On the back of a small camera drone, four indicator lights shine up through a window. Design the piece that closes this window, carries the printed icons and lets the light through. We need 200,000 a year.

Datum: the centre of the window's seat, on its floor. The seat is 16.2 x 11.0 mm with 0.9 mm corners and is 0.8 mm deep; the piece must end flush. Four light wells, 3.5 mm square, stand at 4.7 mm pitch about the centre.

Midway along each long side the floor has a slot 5.6 mm long, from 4.05 to 5.5 mm off the centreline. Outside each slot a rib hangs down. Its inner face is 5.6 mm off the centreline and its lower edge is 4.6 mm below the floor. There is 12 mm of free depth.

The piece goes in from outside by hand, stays in through crashes, and needs no tool.

The piece must pass light, sit flush and hold itself, so I mould it in one from translucent PP, which also bends without cracking.

The plate is 16 x 10.8 x 0.8 mm, which leaves 0.1 mm all round in the seat and fills its depth. A leg hangs from the middle of each long side, 0.75 mm thick at the root. Its barb stands out 0.5 mm, with its upper face 4.8 mm down, so it clears the rib's edge by 0.2 mm and catches behind it by about 0.3 mm.

To pass the slot each leg bends about 0.4 mm. The strain is 1.5 x 0.75 x 0.4 / 4.8² = 2 %, which PP takes. Below the barb the leg tapers over 1.5 mm and guides itself in.

The legs' sides lean 3 degrees, so that the mould can reach down beside them and form the tops of the barbs without a side core.

The part in build123d (millimetres):

```python
"""Icon plate. Drawn with its length along x and its underside at z = 0."""

import math
from build123d import *

DRAFT = 1.0
SHUT_OFF = 3  # lean of the legs' sides, where the mould's halves shut on each other
PLATE_W, PLATE_L, PLATE_R, PLATE_T = 10.8, 16, 0.8, 0.8
LEG_W, LEG_T, LEG_L, LEG_BARB, LEG_TIP = 4, 0.75, 4.8, 0.5, 1.8  # the plate's two snap legs, measured at the barb
SHUT_SLOPE = math.tan(math.radians(SHUT_OFF))


def rib(x0, x1, y0, y1, root_z, tip_z, draft=DRAFT):
    """A drafted rib or blade of steel, with these sizes at its tip."""
    grow = abs(tip_z - root_z) * math.tan(math.radians(draft))
    ends = [Wire.make_polygon([(x0 - g, y0 - g, z), (x1 + g, y0 - g, z), (x1 + g, y1 + g, z), (x0 - g, y1 + g, z)]) for g, z in ((grow, root_z), (0, tip_z))]
    return Solid.make_loft(ends, ruled=True)


with BuildPart() as legs:
    with BuildSketch(Plane.YZ):
        out = PLATE_W / 2
        Polygon((out - LEG_T, 0), (out - LEG_T + 0.08, -LEG_L - LEG_TIP), (out - 0.1, -LEG_L - LEG_TIP), (out + LEG_BARB, -LEG_L - 0.3), (out + LEG_BARB, -LEG_L), (out + 0.05, -LEG_L), (out, 0), align=None)
        mirror(about=Plane.YZ)
    extrude(amount=LEG_W, both=True)
    half = LEG_W / 2 - LEG_TIP * SHUT_SLOPE
    add(rib(-half, half, -PLATE_W, PLATE_W, 0, -LEG_L - LEG_TIP, SHUT_OFF), mode=Mode.INTERSECT)
with BuildPart() as plate:
    with BuildSketch():
        RectangleRounded(PLATE_L, PLATE_W, PLATE_R)
    extrude(amount=PLATE_T)
    add(legs.part)

result = plate.part
```
